Inside a wing, a tail boom of 45 mm diameter has to rest on a seat and be pulled into it by an M5 bolt from below. Heights are from the wing's chord line: the boom's axis is at 59 mm, the lower skin at −10 and the upper skin at 42, cut open for the boom.

Two plywood ribs, 6 mm thick with inner faces 48 mm apart, stand either side of the boom and may be slotted. A cross web stands 15 mm behind the bolt's axis. The boom pushes or pulls with 2.6 kN at failure load, and sideways when the rudder is used. Plywood bears about 27 MPa. Sixty a year.

The load has to spread into thin plywood, so the seat is a plate standing across the boom, with two tenons through each rib. It is laser-cut from 10 mm 6061-T6, and the 5.5 mm bolt hole is drilled in a jig.

Four tenons bear on 4 × 10 × 6 = 240 mm², which makes 10.9 MPa. They lie at heights 8 to 15 and 25 to 32, far enough apart to keep the plate from rocking fore and aft. When the boom pushes sideways, the two ribs resist tipping, with 54 mm between their middles. The body is 47.8 mm wide, for a glue line at each rib.

The seat is an arc of the boom's own radius, 26 mm wide, so it also holds the boom sideways. Below it 28.5 mm of depth remains. At the bolt hole, 2,610 × 54 / 4 on 609 mm³ gives 58 MPa. The plate ends 10 mm ahead of the web.

CAD program (CadQuery, mm):

```python
"""Boom saddle; a bolt from below pulls the boom into its seat.
Drawn as (s, n): s along the span from the boom's middle, n up from the wing's chord line. The bolt's axis is at z = 0."""

import cadquery as cq

BOND = 0.1
PLY = 6
BOOM_N = 59
BOOM_D = 45
SADDLE = (48, 10)
SADDLE_SEAT = (26, 41)
SADDLE_TENONS = ((8, 15), (25, 32))


(span, thickness), (seat, top), (lower, upper) = SADDLE, SADDLE_SEAT, SADDLE_TENONS
end, shoulder = span / 2 + PLY, span / 2 - BOND
half = [*((end, n) for n in lower), (shoulder, lower[1]), (shoulder, upper[0]), *((end, n) for n in upper), (seat / 2, upper[1]), (seat / 2, top)]

boom = cq.Workplane("XY").center(0, BOOM_N).circle(BOOM_D / 2).extrude(thickness, both=True)
bolt = cq.Workplane("XZ").circle(5.5 / 2).extrude(-BOOM_N)

result = (
    cq.Workplane("XY")
    .polyline([*half, *((-s, n) for s, n in reversed(half))])
    .close()
    .extrude(thickness / 2, both=True)
    .cut(boom)
    .cut(bolt)
)
```
